- Presses a glass gel sandwich against a soft seal, and swings down to release it. The user watches the gel through it.
- Datum: the hinge axis at mid-length; heights upward, depths toward the glass.
- It hangs between end plates 110.5 apart on pins with Ø3.9 shanks. Each pin grips a 7 mm length and has 2 mm sprung barbs behind that.
- Glass: 101 wide, outer face at depth 5.5, top at height 72.5.
- Open, it must let a 5.5 stack pass the seal's crown, at depth 9.2.
- Latch hooks: 59 to 61.8 from mid-length at both ends, bearing at depth 0, heights 57 to 59.4. The end plates have notches from 56.8 to 62.5 high.
- Seal load: 20 N at each hook, 30 N at each pin.
- Wet, up to 50 °C.
- Quantity: 10,000 a year.

The stack's passage sets the hinge. A knuckle of 3.5 mm radius leaves 9.2 − 3.5 = 5.7 mm beside the seal, and still has 1.5 mm of wall round a 4 mm bore.

The door is injection moulded in clear PC, 109.4 mm wide. A 3 mm panel with a flat back bears on the glass. Ribs 1.8 mm thick stand 6 mm out from it, for stiffness without thick sections. An open window of 82 x 54 mm gives a clear view of the gel.

A lug at each upper corner passes through the end plate's notch and reaches 62.5 mm from mid-length, past the hook. It is 4.5 mm high and 5.5 mm deep. With 20 N acting 5.7 mm from its root, the stress is 114 / 22.7 = 5 MPa, low for PC.

The mould parts at the hinge axis and slides form the bores. Pockets behind the knuckles let the pins' barbs open, and let them be pinched for removal.

The model, in build123d:

```python
"""Door. The hinge axis runs along x at y = -23.7, z = 20.5; z points up, and the glass lies toward +y."""

from build123d import *

TALL_T = 3
SHORT_T = 1
GEL_T = 1
CORE_H = 95
WEB_Y = 8.5
END_IN = 55
END_OUT = 59
GASKET_H = 6
SQUEEZE = 1.3
GLASS_Y = WEB_Y + GASKET_H - SQUEEZE
DOOR_Y = GLASS_Y + SHORT_T + GEL_T + TALL_T
HINGE_Y, HINGE_Z, KNUCKLE_R, KNUCKLE_L, DOOR_BORE = 23.7, 20.5, 3.5, 7, 4  # an open door leaves 5.7 for the plates to pass the gasket
BARB_D = 4.6
BARB_L = 2
DOOR_X = END_IN - 0.3
DOOR_TOP = 92
DOOR_T = 3
RIB = 1.8
WINDOW_X, WINDOW_Z, WINDOW_TOP, DOOR_RIBS = 41, 28, 82, (38, 73)
LUG_Z, LUG_H, LUG_X = 78, 4.5, 62.5


def box(x0, x1, y0, y1):
    return [(x0, y0), (x1, y0), (x1, y1), (x0, y1)]


def pair(*outlines):
    """Polygons together with their mirror images, left and right."""
    with BuildSketch() as both:
        for points in outlines:
            with BuildLine():
                Polyline(*points, close=True)
            make_face()
        mirror(about=Plane.YZ)
    return both.sketch


def barb_notches():
    """Room behind both knuckles, where the pins' barbs spring out and can be pinched shut again."""
    x = DOOR_X - KNUCKLE_L
    with BuildPart() as notches:
        with BuildSketch(Plane.XZ.offset(HINGE_Y + KNUCKLE_R)):
            add(pair(box(x - BARB_L - 1, x + 0.1, HINGE_Z - 2 * KNUCKLE_R, HINGE_Z + BARB_D / 2 + 0.5)))
        extrude(amount=DOOR_Y - HINGE_Y - KNUCKLE_R, taper=1)
    return notches.part


front, bottom, rib_x, parting = HINGE_Y + KNUCKLE_R, HINGE_Z - KNUCKLE_R, DOOR_X - RIB, Plane.XZ.offset(HINGE_Y)
with BuildPart() as door:
    with BuildSketch(parting) as outline:
        Polygon(*box(-DOOR_X, DOOR_X, bottom - 1, DOOR_TOP), align=None)
        fillet(outline.vertices().group_by(Axis.Y)[-1], 3)
    extrude(amount=HINGE_Y - DOOR_Y, both=True, taper=1)
    with BuildSketch(Plane.YZ):  # the round lower edge falls back from the glass as the door opens
        Polygon((-DOOR_Y, HINGE_Z), (-DOOR_Y, CORE_H), (-front, CORE_H), (-front, HINGE_Z), (2.4 - HINGE_Y, HINGE_Z - 2.5), align=None)
        with Locations((-HINGE_Y, HINGE_Z)):
            Circle(KNUCKLE_R)
    extrude(amount=END_OUT, both=True, mode=Mode.INTERSECT)
    with BuildSketch(Plane.XZ.offset(front)), Locations((0, (WINDOW_Z + WINDOW_TOP) / 2)):
        RectangleRounded(2 * WINDOW_X, WINDOW_TOP - WINDOW_Z, 3)
    extrude(amount=DOOR_Y - front, taper=1, mode=Mode.SUBTRACT)
    with BuildSketch(Plane.XZ.offset(front)) as pockets:  # pockets, which leave ribs round the edge, round the window and across
        Polygon(*box(-rib_x, rib_x, HINGE_Z - 1, DOOR_TOP - RIB), align=None)
        Polygon(*box(-WINDOW_X - RIB, WINDOW_X + RIB, WINDOW_Z - RIB, WINDOW_TOP + RIB), align=None, mode=Mode.SUBTRACT)
        with Locations(*[(0, z) for z in DOOR_RIBS]):
            Rectangle(2 * DOOR_X, RIB, mode=Mode.SUBTRACT)
        with Locations((-DOOR_X, HINGE_Z), (DOOR_X, HINGE_Z)):
            Rectangle(2 * (KNUCKLE_L + BARB_L + 1 + RIB), 2 * (BARB_D / 2 + 0.5 + RIB), mode=Mode.SUBTRACT)
        fillet(pockets.vertices(), 1.5)
    extrude(amount=DOOR_Y + DOOR_T - front, taper=1.5, mode=Mode.SUBTRACT)
    add(barb_notches(), mode=Mode.SUBTRACT)
    with BuildSketch(parting):  # lugs for the latches
        add(pair(box(DOOR_X - 1, LUG_X, LUG_Z, LUG_Z + LUG_H)))
    extrude(amount=DOOR_Y - HINGE_Y, taper=1)
    with Locations((0, -HINGE_Y, HINGE_Z)), GridLocations(2 * DOOR_X, 0, 2, 1):
        Cylinder(DOOR_BORE / 2, 2 * KNUCKLE_L + 1, rotation=(0, 90, 0), mode=Mode.SUBTRACT)

result = door.part
```
